- Carries the end idler of an 8.5 m toothed belt and lets it be drawn tight, then locked.
- Datum: idler axis x = 0, y = 0; channel floor z = 0, on which the piece slides along x.
- The idler's shaft stands on the piece and is held from below by one M4 countersunk screw, which must not touch the floor.
- The belt pulls toward −x at z = 21: 240 N at rest, 430 N with the drive stalled.
- An M6 jack screw pulls toward +x at z = 21, from an end plate at x = 100. Its nut stands 5.2 mm in from the plate, toward the piece.
- Two M5 clamping screws stand in the floor at x = −52, y = ±12.
- Take-up wanted: at least 25 mm.
- A cover lies 35 mm above the floor.
- Dry, enclosed. 200 a year.

Belt and jack screw pull on one line, 21 mm above the floor. An L of sheet joins them: a base under the shaft and an upright for the screw. It is 4 mm stainless 304, 44 mm wide, laser-cut and bent once.

The pull bends the base between shaft and upright. Its weakest section is at the shaft's countersunk hole: 430 × 19 / ((44 − 9.2) × 4²/6) = 88 MPa, under half the proof stress.

Two slots, 5.5 mm wide with 28 mm between their end centres, slide past the clamping screws. That takes up 56 mm of belt, 0.7% of its length. The upright stands at x = 77, so 23 mm lies between it and the end plate. The nut there leaves 17.8 mm, more than the 14 mm of outward travel.

The M6 thread is cut straight into the upright, which is 32 mm high and stays under the cover. The shaft's screw sinks into the underside, so the base lies flat.

CAD program (OpenSCAD, mm):

```openscad
// Tension slide. The idler's axis is at x = 0, y = 0, but the channel floor lies at z = -37 (FLOOR_Z), not at the brief's z = 0.

$fn = 96;
eps = 0.01;

LANE_H = 40;
CHANNEL_FLOOR = 3;
FLOOR_Z = CHANNEL_FLOOR - LANE_H;
BELT_Z = -16;
SLIDE_T = 4;
SLIDE_W = 44;
SLIDE_X = [-74, 77];
SLIDE_TOP = -5;
SLIDE_SCREW = [-52, 12];
SLIDE_TAKE_UP = 28;
SLIDE_SINK = 9.2;
M4_HOLE = 4.5;

function arc(centre, r, from, to, steps = 24) =
    [for (i = [0 : steps])
        let (a = from + (to - from) * i / steps)
        centre + r * [cos(a), sin(a)]];

// The section of the bent sheet, in x and z; the inside radius is one thickness.
module folded() {
    bend = [SLIDE_X[1] - 2 * SLIDE_T, FLOOR_Z + 2 * SLIDE_T];
    polygon(concat(
        [[SLIDE_X[0], FLOOR_Z]],
        arc(bend, 2 * SLIDE_T, -90, 0),
        [[SLIDE_X[1], SLIDE_TOP], [SLIDE_X[1] - SLIDE_T, SLIDE_TOP]],
        arc(bend, SLIDE_T, 0, -90),
        [[SLIDE_X[0], FLOOR_Z + SLIDE_T]]
    ));
}

module slot(length, d) {
    hull()
        for (side = [-1, 1])
            translate([side * length / 2, 0])
                circle(d = d);
}

difference() {
    rotate([90, 0, 0])
        linear_extrude(SLIDE_W, center = true)
            folded();

    for (side = [-1, 1])
        translate([SLIDE_SCREW[0], side * SLIDE_SCREW[1], FLOOR_Z - eps])
            linear_extrude(SLIDE_T + 2 * eps)
                slot(SLIDE_TAKE_UP, 5.5);

    // Countersunk from below, 90 degrees
    translate([0, 0, FLOOR_Z - eps]) {
        cylinder(d = M4_HOLE, h = SLIDE_T + 2 * eps);
        cylinder(r1 = SLIDE_SINK / 2 + eps, r2 = 0, h = SLIDE_SINK / 2 + eps);
    }

    translate([SLIDE_X[1], 0, BELT_Z])
        rotate([0, 90, 0])
            cylinder(d = 6, h = 3 * SLIDE_T, center = true);  // M6
}
```
